- Centres the hollow key of a costume handcuff and sets how deep it goes.
- Stands on the case's back plate: 1.21 mm thick, with a 2.5 mm hole.
- Front plate: inner face 5.24 mm above the back plate's, with a 7 mm keyhole on the same axis. The post must stay below that inner face.
- Key: barrel 5.1 mm outside; bore 3.1 mm at the mouth, tapering by 1 degree a side, 4.5 mm deep. Its bit takes up the first 2.8 mm of the barrel, and the mouth must stand 0.8 mm off the back plate.
- Load: 140 N sideways at mid-bit when the key is twisted against a set lock.
- Occasional sweat and drinks through the keyhole.
- 400,000 a year.

A sideways load close to the plate suits a short solid pin, cold-headed from C10C wire.

The post is 2.8 mm thick and stands 3.8 mm into the bore, so it stops 0.7 mm short of the bore's end. The key has 0.3 mm of play at the mouth and about 0.17 mm at the post's tip, where the taper closes in. The tip lies 0.65 mm below the front plate's inner face.

A collar 4.4 mm wide and 0.8 high does two things: the key's mouth stands on it, and it backs the plate while the tail is set into a 3.5 mm head behind.

The 2.35 mm tail is the weakest section. If it took the whole moment, without the collar's help, it would see 140 × 2.2 / 1.27 = 242 MPa, which worked wire bears. The post is zinc plated before setting.

The part in FreeCAD (millimetres):

```python
"""Key post. z = 0 is the back plate's outer face, 1.21 below the inner face that the collar stands on."""

import math

import FreeCAD as App
import Part
from FreeCAD import Vector

SHEET = 1.21  # 18 gauge: the back plate
PLAY = 0.15
POST_HOLE = 2.5
HEAD_RIM = 0.25
HEADED_R = 0.15
POST_D, POST_TOP, POST_SET, POST_SET_HIGH = 2.8, 5.8, 3.5, 0.7
COLLAR_D, COLLAR_HIGH = 4.4, 0.8  # the key stands on it

tail, collar = (POST_HOLE - PLAY) / 2, SHEET + COLLAR_HIGH
set_r = POST_SET_HIGH / 2

# corners of the half section: x, z, rounding radius
corners = [
    (0, -POST_SET_HIGH, 0),
    # set end
    (POST_SET / 2, -POST_SET_HIGH, set_r),
    (POST_SET / 2, 0, 0),
    (tail, 0, 0),
    # tail through the plate
    (tail, SHEET, HEADED_R),
    # collar
    (COLLAR_D / 2, SHEET, 0),
    (COLLAR_D / 2, collar, HEAD_RIM),
    (POST_D / 2, collar, HEADED_R),
    # post
    (POST_D / 2, POST_TOP, HEAD_RIM),
    (0, POST_TOP, 0),
]
points = [Vector(x, 0, z) for x, z, r in corners]

edges = []
last = points[0]
for i in range(1, len(points)):
    p, r = points[i], corners[i][2]
    if r == 0:
        edges.append(Part.LineSegment(last, p).toShape())
        last = p
        continue
    back = (points[i - 1] - p).normalize()
    ahead = (points[i + 1] - p).normalize()
    start, end = p + back * r, p + ahead * r
    middle = p + (back + ahead) * (r * (1 - math.sqrt(0.5)))
    edges.append(Part.LineSegment(last, start).toShape())
    edges.append(Part.Arc(start, middle, end).toShape())
    last = end
edges.append(Part.LineSegment(last, points[0]).toShape())

profile = Part.Face(Part.Wire(edges))
result = profile.revolve(Vector(0, 0, 0), Vector(0, 0, 1), 360)
Part.show(result)
```
